Owners open a pool cleaner at this nut, by wet hand, to reach the valve inside. It clamps a pipe's collar, 70 mm across and 4 mm thick, onto the end of the body tube; above the collar the pipe is 56 mm wide. Taking the tube's end as zero, the tube has a round 72 × 4 male thread, 1 mm deep, from 24 to 6 mm below it. Four rounded pawls, 75.2 mm across their tips, stand 57 to 54.7 mm below it, where the tube is 70 mm wide. Side covers end 63 mm below, and the next piece begins 8.5 mm above. The hose may pull with 60 N, and the valve beats up to eight times a second, which must not loosen the nut. It lives in sun and chlorinated water; 50,000 a year.

A wet hand needs diameter and ribs, and the pawls need a mouth that can spring. PP gives that spring, and it also lets the thread strip off a plain core: 1 mm on a 35 mm radius is 3% of strain. Two plates then make the whole nut.

It is 66 mm long, from the pawls to above the collar, and 82 mm across its 20 finger ribs, with about 2.2 mm of wall behind the thread. At the top a 4 mm thick lip with a 62 mm hole reaches 4 mm over the collar.

The 74.3 mm mouth has 20 flutes. The pawls click into them with 0.45 mm of bite, every 18°, which is 0.2 mm of travel on the thread. The round thread overlaps its mate by only 0.75 mm. That is the price of stripping it, and three and a half turns share the load.

CAD program (FreeCAD, mm):

```python
"""Ribbed nut. Service nut that draws the outer pipe and its cassette into the body.

The origin is at the nut's mouth and z rises towards the collar; the body tube ends at z = 58, which is station 210."""

import math
import FreeCAD as App
import Part
from FreeCAD import Vector

DRAFT = math.tan(math.radians(0.6))
THREAD_DEPTH = 1
THREAD_GAP = 0.1
FLANK_PLAY = 0.25
BODY_THREAD = 72
COARSE_PITCH = 4
FLUTE_R = 1.4
FLUTE_DEPTH = 0.65
PAWL_H = 2.3
NUT_S, NUT_D, NUT_ROOT_D = (152, 218), 82, 77.5
NUT_RIBS, NUT_RIB_W, NUT_HEM = 20, 5.5, 3
NUT_LIP_D, NUT_MOUTH_D, NUT_THREAD_S = 62, 74.3, 189
COLLAR_D, COLLAR_S = 70, 214

ORIGIN, AXIS = Vector(0, 0, 0), Vector(0, 0, 1)


def half_section(points, datum=0):
    """The section (radius, station) of a round piece whose origin lies at the datum."""
    corners = [Vector(r, 0, s - datum) for r, s in points]
    return Part.Face(Part.makePolygon(corners + corners[:1]))


def nut_r(major, depth):
    """Radius of a nut's drafted bore, so far before the inner end of its thread."""
    return major / 2 + THREAD_GAP + depth * DRAFT


def thread_ridge(major, pitch, start, turns, male, datum, depth=THREAD_DEPTH, pushed=1):
    """A right-hand round thread that begins at a station, in half turns; a nut is drawn tight, pushed up (1) or down (-1) against the male's flank."""
    r, way = major / 2, 1 if male else -1
    crest = r if male else nut_r(major, turns * pitch) - depth
    half = lambda at: pitch / 4 - FLANK_PLAY / 2 + way * (r - (THREAD_DEPTH - THREAD_GAP) / 2 - at)
    root, bend = crest - way * (depth + 0.15), crest - way * half(crest) * math.sqrt(0.5)
    low, low_bend, high_bend, high = [Vector(at, 0, side * half(at))
                                      for at, side in ((root, -1), (bend, -1), (bend, 1), (root, 1))]
    section = Part.Wire([Part.LineSegment(low, low_bend).toShape(),
                         Part.Arc(low_bend, Vector(crest, 0, 0), high_bend).toShape(),
                         Part.LineSegment(high_bend, high).toShape(),
                         Part.LineSegment(high, low).toShape()])
    half_turn = Part.makeHelix(pitch, pitch / 2, r).Edges[0]
    helix = Part.Wire([half_turn.rotated(ORIGIN, AXIS, 180 * k).translated(Vector(0, 0, k * pitch / 2))
                       for k in range(round(2 * turns))])
    ridge = helix.makePipeShell([section], True, True)
    phase = 17 + 360 * start / pitch + (0 if male else 180)
    first = start - datum + (0 if male else pushed * FLANK_PLAY)
    return ridge.rotated(ORIGIN, AXIS, phase % 360).translated(Vector(0, 0, first))


def rib_outline(z, inset):
    """Outline of the rib on +x at a height, drawn in by the draft, with its outer corners rounded."""
    inner, outer = NUT_D / 2 - 3.6 + inset, NUT_D / 2 - inset
    w = (NUT_RIB_W + rise * DRAFT) / 2 - inset
    r = 1.4 - inset
    mid = r * (1 - math.sqrt(0.5))
    a, b = Vector(inner, -w, z), Vector(outer - r, -w, z)
    c, d = Vector(outer, r - w, z), Vector(outer, w - r, z)
    e, f = Vector(outer - r, w, z), Vector(inner, w, z)
    return Part.Wire([Part.LineSegment(a, b).toShape(),
                      Part.Arc(b, Vector(outer - mid, mid - w, z), c).toShape(),
                      Part.LineSegment(c, d).toShape(),
                      Part.Arc(d, Vector(outer - mid, w - mid, z), e).toShape(),
                      Part.LineSegment(e, f).toShape(),
                      Part.LineSegment(f, a).toShape()])


def around(shape):
    """Copies of a shape at every rib."""
    return [shape.rotated(ORIGIN, AXIS, 360 / NUT_RIBS * k) for k in range(NUT_RIBS)]


low, top = NUT_S
root, turns = NUT_ROOT_D / 2, 3.5
bore = lambda s: (nut_r(BODY_THREAD, NUT_THREAD_S + turns * COARSE_PITCH - s), s)
rise = top - low - NUT_HEM

rib = Part.makeLoft([rib_outline(NUT_HEM, 0), rib_outline(NUT_HEM + rise, rise * DRAFT)], True, True)
envelope = half_section([(0, low), (NUT_D, low), (NUT_D, top - 2.5), (NUT_D / 2, top - 2.5), (root - 1.5, top),
                         (0, top)], low).revolve(ORIGIN, AXIS, 360)
ribs = Part.makeCompound(around(rib)).common(envelope)

body = half_section([(NUT_MOUTH_D / 2 + 0.3, low), (root - 0.2, low), (root, low + NUT_HEM), (root - rise * DRAFT, top - 0.6),
                     (root - 1.3, top), (NUT_LIP_D / 2, top), (NUT_LIP_D / 2 + 0.05, COLLAR_S + 0.6),
                     (NUT_LIP_D / 2 + 0.6, COLLAR_S), (COLLAR_D / 2 + 0.7, COLLAR_S), bore(NUT_THREAD_S + turns * COARSE_PITCH + 1),
                     bore(NUT_THREAD_S), (NUT_MOUTH_D / 2, low + 0.6)], low).revolve(ORIGIN, AXIS, 360)
nut = body.fuse(ribs).removeSplitter()

# flutes in the mouth, each with its seam towards the axis
flute_h = PAWL_H + 2
flute = Part.makeCone(FLUTE_R, FLUTE_R - flute_h * math.tan(math.radians(1)), flute_h,
                      Vector(-(NUT_MOUTH_D / 2 + FLUTE_DEPTH - FLUTE_R), 0, 0))
nut = nut.cut(Part.makeCompound(around(flute)))

nut = nut.fuse(thread_ridge(BODY_THREAD, COARSE_PITCH, NUT_THREAD_S, turns, False, low)).removeSplitter()

result = nut
Part.show(result)
```
